The vertical axis of a dispensing head is built on one plate. Datum on its front face: u down, v sideways.

- Rail: 200 long, 15 wide, middle at u 6, v -13; M3 at 40 pitch.
- NEMA 23 motor behind, at u -111, v 24. Its shaft is 21 long; the belt's middle runs 10 in front of the face and should pull less than 20 from the flange.
- Idler fork at u 84, v 24: 35 wide, sunk 2.5, sliding between u 70 and 116; M3 locks at u 103.5, v 11 and 37.
- Home switch at u -106, v -37: M3, 19 apart along u, lead to the rear.
- Carrier behind: M5 from the rear at u 86 and 108, v ±24; 6 mm dowels at v -1.
- M4 screws from behind for an end block (u 118, v -30 and 47) and a stop block (u -125, v -35 and -21).
- Hood: 107.6 wide inside, M4 from both sides at u -59 and 113.

Moving weight 35 N. 300 a year.

Rail, motor and idler must agree with each other, so they share one piece of 10 mm 6061-T6. Rail seat, motor bore and dowel holes are milled and reamed in one set-up. Three 3 mm stop pins stand along the rail, which is pushed against them instead of being aligned by eye.

The motor sits in a pocket 3 deep at the back. The belt then pulls 17 from the flange, and the shaft's end passes the belt's middle by 4. The pocket would leave a wall of only 0.85 at the near edge, so it runs out there.

The fork's pocket lies over two of the carrier's M5 threads. It leaves them 7.5 of depth, enough for screws that enter 7.

The plate is 107.1 wide, which gives the hood 0.25 a side to slide over it, and 275 long, from above the motor to the end block's lower face. The hood's M4 threads are drilled into its edges in a jig.

CAD program (build123d, mm):

```python
"""Z back plate."""

import math
from build123d import *

RIGHT = (1, 0, 0)
BACK = (0, 1, 0)
FRONT = (0, -1, 0)
UP = (0, 0, 1)
DOWN = (0, 0, -1)
SIDES = (-1, 1)
CUT = Mode.SUBTRACT
PITCH = {3: 0.5, 4: 0.7, 5: 0.8, 6: 1, 10: 1.5}
CLEARANCE = {3: 3.4, 4: 4.5, 5: 5.5, 6: 6.6, 10: 11}
LEAD_IN = 0.4
PIN_PRESS = 0.02
COVER_T = 1.2
PLATE_T = 10
COVER_PLAY = 0.25  # a side, where a cover slides over another piece: room for its powder coat and the scatter of its bends
RAIL_W = 15
RAIL_PITCH = 40
RAIL_PIN = 3
RAIL_PIN_DEPTH = 7
BLOCK_TOP = 16
CARRIAGE_T = 12
CARRIAGE_TOP = BLOCK_TOP + CARRIAGE_T
MOTOR_SIDE = 56.4
MOTOR_PITCH = 47.14
MOTOR_PILOT = 38.1
PILOT_BORE = MOTOR_PILOT + 0.1
MOTOR_POCKET, MOTOR_SUNK = MOTOR_SIDE + 1, 3  # in the back of its plate, so that the belt pulls 17 from the flange and the shaft reaches past the belt's middle
MOTOR_FACE = MOTOR_SUNK - PLATE_T
BELT_PITCH = 3
BELT_BACK = 0.8
PULLEY_TEETH = 20
PITCH_R = PULLEY_TEETH * BELT_PITCH / (2 * math.pi)
FORK_HALF = 17.5
FORK_SUNK = 2.5
FORK_LOCKS = [(19.5, s * 13) for s in SIDES]
FORK_POCKET = (-14, 32)
OVERRUN = 2  # from each end of the working travel to its buffer
SENSOR_PITCH = 19
SENSOR_LEAD_HOLE = 5.5


class Slide:
    """The layout of one axis in its own frame."""

    def __init__(self, name, origin, along, normal, on, moves, rails, pin_side, rail_length, rail_middle, block_pitch, pose, travel, motor, idler, belt, anchor, sensor, flag):
        self.name, self.on, self.moves = name, on, moves
        self.frame = Plane(origin, x_dir=along, z_dir=normal).location
        self.along, self.normal, self.pose, self.carriage = along, normal, pose, self.frame * Pos(pose, 0, 0)
        self.ends = [rail_middle + s * (travel / 2 + OVERRUN) - pose for s in SIDES]
        self.rail_length, self.rails = rail_length, [(rail_middle, v) for v in rails]
        self.pins = [(rail_middle + k * (rail_length / 2 - RAIL_PITCH), v + pin_side * math.copysign((RAIL_W + RAIL_PIN) / 2, v)) for v in rails for k in (-1, 0, 1)]
        self.blocks = [(s * block_pitch / 2, v) for s in SIDES for v in rails]  # on the carriage
        self.motor, self.idler, self.sensor = (motor, belt), (idler, belt), sensor
        self.anchor = (anchor, belt - PITCH_R - BELT_BACK)  # on the carriage, at the belt's back
        self.flag = Pos(flag, sensor[1], BLOCK_TOP) * Rot(0, 0, 180 if sensor[1] > max(rails) else 0)


COLUMN_Y = 378
COLUMN_COVER_HALF = 62
COLUMN_FRONT = COLUMN_Y - COLUMN_COVER_HALF
BEAM_Z = 510
X = Slide("X", (0, COLUMN_FRONT, BEAM_Z), RIGHT, FRONT, "frame", "head", rails=(-35, 35), pin_side=1, rail_length=420, rail_middle=0, block_pitch=64,
          pose=-25, travel=300, motor=-180, idler=186, belt=0, anchor=2.5, sensor=(-157, 58), flag=0)
HEAD_SPACER_T = 6
HEAD_SCREWS, HEAD_DOWELS, HEAD_DOWEL = [(u, s * 24) for u in (86, 108) for s in SIDES], [(u, -1) for u in (86, 108)], 6
Z_SEAT_Y = COLUMN_FRONT - CARRIAGE_TOP - HEAD_SPACER_T - PLATE_T
Z = Slide("Z", (X.pose, Z_SEAT_Y, BEAM_Z), DOWN, FRONT, "head", "tooling", rails=(-13,), pin_side=1, rail_length=200, rail_middle=6, block_pitch=46,
          pose=31, travel=100, motor=-111, idler=84, belt=24, anchor=-5.5, sensor=(-106, -37), flag=-55)
HOOD_HALF = 55
HOOD_SCREW_U = (-59, 113)
BACK_PLATE_HALF, BACK_PLATE_U = HOOD_HALF - COVER_T - COVER_PLAY, (-153, 122)
Z_END_U = 118
Z_END_SCREWS = (-30, 47)
Z_STOP_U = -125
Z_STOP_SCREWS = (-35, -21)


def spot(x, y, z, way=UP):
    return Plane((x, y, z), x_dir=BACK if way[0] else RIGHT, z_dir=way).location


def spots(points, z, way=UP):
    return [spot(x, y, z, way) for x, y in points]


def sunk(places, depth):
    return [place * Pos(0, 0, -depth) for place in places]


def around(centres, offsets):
    return [(x + dx, y + dy) for x, y in centres for dx, dy in offsets]


def corners(pitch_x, pitch_y, centre=(0, 0)):
    return around([centre], [(a * pitch_x / 2, b * pitch_y / 2) for a in SIDES for b in SIDES])


def pair(pitch, centre=(0, 0)):
    return around([centre], [(s * pitch / 2, 0) for s in SIDES])


def rail_holes(length):
    count = (length - 12) // RAIL_PITCH + 1
    return [((k - (count - 1) / 2) * RAIL_PITCH, 0) for k in range(count)]


HOOD_SPOTS = [spot(u, s * HOOD_HALF, -PLATE_T / 2, (0, s, 0)) for s in SIDES for u in HOOD_SCREW_U]


def block(xs, ys, zs, mode=Mode.ADD):
    with Locations((sum(xs) / 2, sum(ys) / 2, sum(zs) / 2)):
        Box(abs(xs[1] - xs[0]), abs(ys[1] - ys[0]), abs(zs[1] - zs[0]), mode=mode)


def both(half, middle=0):
    return middle - half, middle + half


def rod(d, span, places=(Location(),), mode=Mode.ADD):
    """A cylinder along the z of each place."""
    with Locations(*sunk(places, -sum(span) / 2)):
        Cylinder(d / 2, abs(span[1] - span[0]), mode=mode)


def pad(size, radius, span, places=(Location(),), mode=Mode.ADD):
    """A rounded rectangle along the z of each place; with the full radius, a slot."""
    with BuildSketch(*[Plane(place) for place in sunk(places, -min(span))]) as sketch:
        if 2 * radius < min(size):
            RectangleRounded(*size, radius)
        else:
            SlotOverall(max(size), min(size), rotation=90 * (size[1] > size[0]))
    extrude(sketch.sketch, abs(span[1] - span[0]), mode=mode)


def drilled(places, d, depth):
    rod(d, (-depth, 0), places, CUT)


def tapped(places, size, depth, blind=False):
    """A thread at its major diameter; a blind one is drilled three pitches deeper."""
    drilled(places, size, depth)
    if blind:
        drilled(places, size - PITCH[size], depth + 3 * PITCH[size])


def coned(places, d, mouth):
    with Locations(*places):
        Cone(d / 2, mouth / 2, (mouth - d) / 2, align=(Align.CENTER, Align.CENTER, Align.MAX), mode=CUT)


def reamed(places, d, depth, blind=False):
    """With a lead-in; a blind one is drilled a little deeper."""
    drilled(places, d, depth)
    coned(places, d, d + 2 * LEAD_IN)
    if blind:
        drilled(places, round(d - 0.2, 1), depth + 0.5)


def axis_seat(axis):
    """What an axis needs in its plate: threads for rails, motor, fork and switch, the rails' stop pins, the pilot bore and the pockets of motor and fork."""
    tapped(spots(around(axis.rails, rail_holes(axis.rail_length)) + pair(SENSOR_PITCH, axis.sensor) + around([axis.idler], FORK_LOCKS), 0), 3, PLATE_T)
    tapped(spots(corners(MOTOR_PITCH, MOTOR_PITCH, axis.motor), 0), 4, PLATE_T)
    reamed(spots(axis.pins, 0), RAIL_PIN - PIN_PRESS, RAIL_PIN_DEPTH, blind=True)
    pad((MOTOR_POCKET, MOTOR_POCKET), 5.5, (-PLATE_T, MOTOR_FACE), [Pos(*axis.motor)], CUT)
    reamed(spots([axis.motor], MOTOR_FACE, DOWN), PILOT_BORE, PLATE_T)
    drilled(spots([axis.sensor], 0), SENSOR_LEAD_HOLE, PLATE_T)
    pad((FORK_POCKET[1] - FORK_POCKET[0], 2 * FORK_HALF + 0.3), 3.5, (-FORK_SUNK, 0), [Pos(axis.idler[0] + sum(FORK_POCKET) / 2, axis.idler[1])], CUT)


with BuildPart() as plate:
    block(BACK_PLATE_U, both(BACK_PLATE_HALF), (-PLATE_T, 0))
    axis_seat(Z)
    block(both(MOTOR_POCKET / 2, Z.motor[0]), (Z.motor[1], BACK_PLATE_HALF), (-PLATE_T, MOTOR_FACE), CUT)  # the motor's pocket runs out at the edge
    tapped(spots(HEAD_SCREWS, 0), 5, PLATE_T)
    reamed(spots(HEAD_DOWELS, -PLATE_T, DOWN), HEAD_DOWEL - PIN_PRESS, PLATE_T)
    drilled(spots([(Z_END_U, v) for v in Z_END_SCREWS] + [(Z_STOP_U, v) for v in Z_STOP_SCREWS], 0), CLEARANCE[4], PLATE_T)
    tapped(sunk(HOOD_SPOTS, COVER_T), 4, 8, blind=True)

result = plate.part
```
